Circuit boards ride through our machine on two narrow belts, one on each conveyor rail. Design the piece on top of each rail that guides the board's edge.

Take z = 0 at the belt's running face and x = 0 at the rail's inner face, where the board's edge runs. The rail is 12.7 mm thick, its top is at z = -0.35, and it runs to 632 mm either side of its middle. It has M4 threads on its centre line, seven at 190 mm pitch about the middle. The same screws hold a thin steel lip that lies on your piece and reaches over the board. The lip's underside must clear a 5 mm board and be no higher than z = 7.

Boards weigh up to 5 kg and slide along the guide all day. They may arrive up to 2 mm out of line with it. We build 240 rails a year.

The strip sets two things: where the board's edge runs and how high the lip sits. Standard 6.35 mm plate on a rail top at -0.35 puts the lip at 6.0 mm, which is 1 mm above the thickest board. No face needs milling.

It is laser-cut from 6061, 12.7 mm wide to match the rail and 1264 mm long. Its inner face is flush with the rail's.

A square end would catch a board that arrives out of line. Both ends therefore fall back 3 mm over the last 20 mm, which covers the 2 mm error and lets the strip fit either rail.

Board edges rub along the face, and the strip is left bare, so its wear needs a test. Seven 4.5 mm holes let the lip's M4 screws pass through into the rail, so the strip needs no screws of its own.

The part in build123d (millimetres):

```python
"""Guide strip. Heights are from the floor: the belt's running face, z = 0 in the brief, is at z = 920 here."""

import math
from dataclasses import dataclass, replace
from build123d import *

SHEET = 1.9
QUARTER = 6.35
HALF = 12.7
PITCH = {3: 0.5, 4: 0.7, 5: 0.8, 6: 1, 8: 1.25, 10: 1.5, 12: 1, 20: 2.5}  # M12 is a fine thread
CLEARANCE = {3: 3.4, 4: 4.5, 5: 5.5, 6: 6.6, 8: 9, 10: 11}
COUNTERBORE = {3: 6.5, 4: 8.5, 5: 9.5, 6: 11, 8: 14.5}
CLINCH_HOLE = 5.4
LIP_Z = 926
SIDE_RAIL_Y, SIDE_RAIL_Z, RAIL_LEAD_IN = 632, (810, LIP_Z - QUARTER), (3, 20)
UP, DOWN, RIGHT, LEFT, BACK, FRONT = (Vector(v) for v in ((0, 0, 1), (0, 0, -1), (1, 0, 0), (-1, 0, 0), (0, 1, 0), (0, -1, 0)))
CUT = Mode.SUBTRACT


def row(middle, pitch, count):
    return [middle + pitch * (k - (count - 1) / 2) for k in range(count)]


def grid(*axes):
    xs, ys, zs = (a if isinstance(a, (list, tuple)) else [a] for a in axes)
    return [Vector(x, y, z) for x in xs for y in ys for z in zs]


def facing(point, way, x=None):
    """A place at the point whose z looks along way."""
    return Plane(point, x_dir=x, z_dir=way).location


def point_at(place, point):
    return (place * Pos(Vector(point))).position


def way_at(place, way):
    return point_at(place, way) - place.position


def pegs(points, way, d, length, mode=Mode.ADD):
    with Locations(*[facing(p, way) for p in points]):
        Cylinder(d / 2, length, align=(Align.CENTER, Align.CENTER, Align.MIN), mode=mode)


def holes(points, way, d, depth):
    pegs(points, way, d, depth, CUT)


def tapped(points, way, d, depth):
    """Blind threads, with the core hole that runs on under the tap."""
    holes(points, way, d, depth)
    holes(points, way, round(d - PITCH[d], 1), depth + 2 * PITCH[d])


def outline(*corners):
    """A sketch through (u, v) corners; a third number rounds that corner."""
    with BuildSketch() as sketch:
        Polygon(*[c[:2] for c in corners], align=None)
        for corner in corners:
            if len(corner) > 2 and corner[2]:
                fillet(sketch.vertices().sort_by_distance((*corner[:2], 0))[0], corner[2])
    return sketch.sketch


def slab(sketch, axis, ends, mode=Mode.ADD):
    """Extrudes a sketch of (y, z), (x, z) or (x, y) between two places on the axis."""
    low, high = sorted(ends)
    plane = {"x": Plane.YZ.offset(low), "y": Plane.XZ.offset(-high), "z": Plane.XY.offset(low)}[axis]
    extrude(plane * sketch, amount=high - low, dir=plane.z_dir, mode=mode)


@dataclass(frozen=True)
class Bolts:
    """Like screws: points on the face that they draw shut, out toward their heads, grip from there to under the head."""
    kind: str
    d: int
    length: int
    grip: float
    points: list
    out: Vector

    @property
    def seats(self):
        return [p + self.out * self.grip for p in self.points]

    def at(self, place):
        return replace(self, points=[point_at(place, p) for p in self.points], out=way_at(place, self.out))

    def clear(self, sink=0):
        holes(self.points, self.out, CLEARANCE[self.d], self.grip)
        if sink:
            holes(self.seats, self.out, COUNTERBORE[self.d], sink)

    def tap(self, through=0):
        if through:
            holes(self.points, -self.out, self.d, through)
        else:
            tapped(self.points, -self.out, self.d, self.depth)

    def clinch(self, sheet):
        """The holes of their clinch nuts."""
        holes(self.points, -self.out, CLINCH_HOLE, sheet)

    def sockets(self):
        """The threads of a bought part."""
        holes(self.points, -self.out, self.d, self.depth)

    @property
    def depth(self):
        return math.ceil(self.length - self.grip + 1.5 * PITCH[self.d])


LIP_BOLTS = Bolts("Button", 4, 16, QUARTER + SHEET, grid(-HALF / 2, row(0, 190, 7), SIDE_RAIL_Z[1]), UP)


def edge_strip(over, faces):
    """Along a rail's top; both ends fall back, to lead the board in."""
    end, (back, run) = SIDE_RAIL_Y, RAIL_LEAD_IN
    slab(outline((-HALF, -end), (-back, -end), (over, run - end), (over, end - run), (-back, end), (-HALF, end)), "z", faces)
    LIP_BOLTS.clear()


with BuildPart() as strip:
    edge_strip(0, (SIDE_RAIL_Z[1], LIP_Z))

result = strip.part
```
